At each flank of a load port, under the table, an operator's hand holds a push button that faces straight down, and this part carries that button from an upright bracket wall. The button's axis lies 39 mm out from the wall's outer face; its 16 mm neck passes upward through the seat, with an 18 mm flange below and a nut 18 mm across flats above, and the wall has two M3 threads 20 mm above the seat, 10 mm to either side of the axis. A skirt's inner face stands 20.8 mm beyond the axis, each press is estimated at 3 N, the two flanks are mirror images, and 200 pieces are needed a year for cleanroom use.

A level seat has to hang off an upright wall, so the part is an angle with one bend. It is laser-cut and folded from 3 mm stainless steel 304.

The seat reaches 55 mm from the wall and ends 16 mm past the button's axis, which leaves 4.8 mm to the skirt. It is 32 mm wide, so 7.9 mm of sheet remains at each side of the 16.2 mm hole and the nut bears all round. The leg rises 28 mm and has two 3.4 mm holes for the wall's M3 threads. They sit well above the 4 mm inside bend, so the screw heads lie flat.

A 3 N press acts 36 mm from the leg: 3 × 36 / (32 × 3² / 6) = 2.3 MPa. The seat hardly moves under the finger.

Along the wall, holes and outline are symmetrical about the button's axis, so the same piece, turned round, fits either flank.

The model, in CadQuery:

```python
"""Button bracket. Reaches out from a table bracket's web; the button seats on its underside, z = 0."""

import cadquery as cq

CLEAR = {3: 3.4, 4: 4.5, 5: 5.5, 6: 6.6, 8: 9}  # clearance holes to ISO 273
SKIN = 1.2
STOUT = 3
BEND_R = {SKIN: 1.2, STOUT: 4}  # inside radius by thickness
BUTTON_AT = (-358, 180)
BUTTON_HOLE = 16.2
BUTTON_SEAT, BUTTON_LEG, BUTTON_LEG_HOLES = 32, 28, [(-10, 20), (10, 20)]  # its bracket
BRACKET_IN = 138

web = BRACKET_IN + STOUT - BUTTON_AT[1]
inner = BEND_R[STOUT]
outer = inner + STOUT

# Section of the bent sheet in (y, z)
bracket = (
    cq.Workplane("YZ")
    .workplane(offset=-BUTTON_SEAT / 2)
    .moveTo(web, BUTTON_LEG)
    .lineTo(web, outer)
    .tangentArcPoint((outer, -outer))
    .lineTo(BUTTON_SEAT / 2, 0)
    .lineTo(BUTTON_SEAT / 2, STOUT)
    .lineTo(web + outer, STOUT)
    .tangentArcPoint((-inner, inner))
    .lineTo(web + STOUT, BUTTON_LEG)
    .close()
    .extrude(BUTTON_SEAT)
)

button_hole = cq.Workplane("XY").circle(BUTTON_HOLE / 2).extrude(STOUT)
leg_holes = (
    cq.Workplane("XZ", origin=(0, web, 0))
    .pushPoints(BUTTON_LEG_HOLES)
    .circle(CLEAR[3] / 2)
    .extrude(-STOUT)
)

result = bracket.cut(button_hole).cut(leg_holes)
```
